A sprung push-pull rod links a motor's crank to the heel of an exoskeleton. This part is its body: it holds two opposed springs with a piston between them. Z runs along the rod from the centre of the heel pin.

- Heel end: a rod end with an M5 male thread, which reaches Z 33 and is locked by a nut.
- Springs: 15.4 mm outside. The first stands on a floor at Z 35 and is 32 mm long as fitted.
- Piston: brass, 15.88 mm across, Z 67 to 73 at rest, moves 5 mm each way. A screw head under it meets the floor at full stroke.
- Far end: a brass gland with an M18 × 1 thread, from Z 105 to its shoulder at Z 113.

The load is 250 N in push and pull, reversing with each step. The piston must slide without wearing the body. The rod hangs beside a trouser leg, so keep it slim and light. Ten a year.

Everything lies on one axis, so I turn it from 7075 bar. Bore, gland thread and outside are cut in one chucking, which keeps the gland in line with the piston. Hard anodising then gives the brass piston a hard surface to run on.

Only part of the bore has to be accurate. It is drilled 15.75 mm to the floor, which holds the first spring closely, and bored to 16 mm from Z 60 upward. An ordinary drill stops with its point at Z 35, and one ground flat then squares the floor for the spring and the screw's head. The piston comes down to Z 62, so it always runs in the finished bore, with 0.06 mm of play on each side. The 16 mm counts after anodising: a hard coat of 0.05 mm grows inward by half, so I bore to 16.05 mm first, and both threads are masked.

The outside is 21 mm. That leaves 1.5 mm of wall round the M18 thread and a land for the gland's shoulder. Even there, 250 N over 92 mm² is under 3 MPa; the thread sets the size, not strength.

The closed end is 10 mm thick and tapped M5. The rod end engages by 8 mm and stops 2 mm short of the spring's floor. A 5 mm bevel takes the corner off toward the cloth.

The model, in FreeCAD:

```python
"""Rod barrel."""

import FreeCAD as App
import Part
from FreeCAD import Vector

BARREL_D, BARREL_BORE, BARREL_DRILL, BARREL_FROM, BARREL_FLOOR = 21, 16, 15.75, 25, 35
ROD_SPRING = {"outer": 15.4, "wire": 2.5, "turns": 7.5, "free": 37.5, "fitted": 32}
ROD_STROKE = 5         # two of 25 N/mm press against each other; the rod meets its stops at 250 N, or 19 N m at the ankle
PISTON_T = 6
GLAND_THREAD = 18
GLAND_L = 8
PITCH = {2.5: 0.45, 3: 0.5, 4: 0.7, 5: 0.8, 6: 0.75, 18: 1}
PISTON_Z = (BARREL_FLOOR + ROD_SPRING["fitted"], BARREL_FLOOR + ROD_SPRING["fitted"] + PISTON_T)
GLAND_Z = PISTON_Z[1] + ROD_SPRING["fitted"]
BARREL_TOP, BORED_FROM = GLAND_Z + GLAND_L, PISTON_Z[0] - ROD_STROKE - 2


def holes(shape, diameter, z0, z1):
    """Cuts a round hole about Z between two heights."""
    return shape.cut(Part.makeCylinder(diameter / 2, z1 - z0, Vector(0, 0, z0)))


def turned(profile):
    """Revolves a profile of (radius, z) about Z."""
    points = [Vector(x, 0, z) for x, z in profile]
    face = Part.Face(Part.makePolygon(points + points[:1]))
    return face.revolve(Vector(0, 0, 0), Vector(0, 0, 1), 360)


r = BARREL_D / 2
barrel = turned([(0, BARREL_FROM), (r - 5, BARREL_FROM), (r, BARREL_FROM + 5), (r, BARREL_TOP - 0.5), (r - 0.5, BARREL_TOP), (0, BARREL_TOP)])
barrel = holes(barrel, BARREL_DRILL, BARREL_FLOOR, BARREL_TOP)
barrel = holes(barrel, BARREL_BORE, BORED_FROM, BARREL_TOP)
barrel = holes(barrel, GLAND_THREAD - PITCH[GLAND_THREAD], GLAND_Z - 4, BARREL_TOP)
barrel = holes(barrel, GLAND_THREAD, GLAND_Z - 2, BARREL_TOP)
barrel = holes(barrel, 5, BARREL_FROM, BARREL_FLOOR)

result = barrel.removeSplitter()
Part.show(result)
```
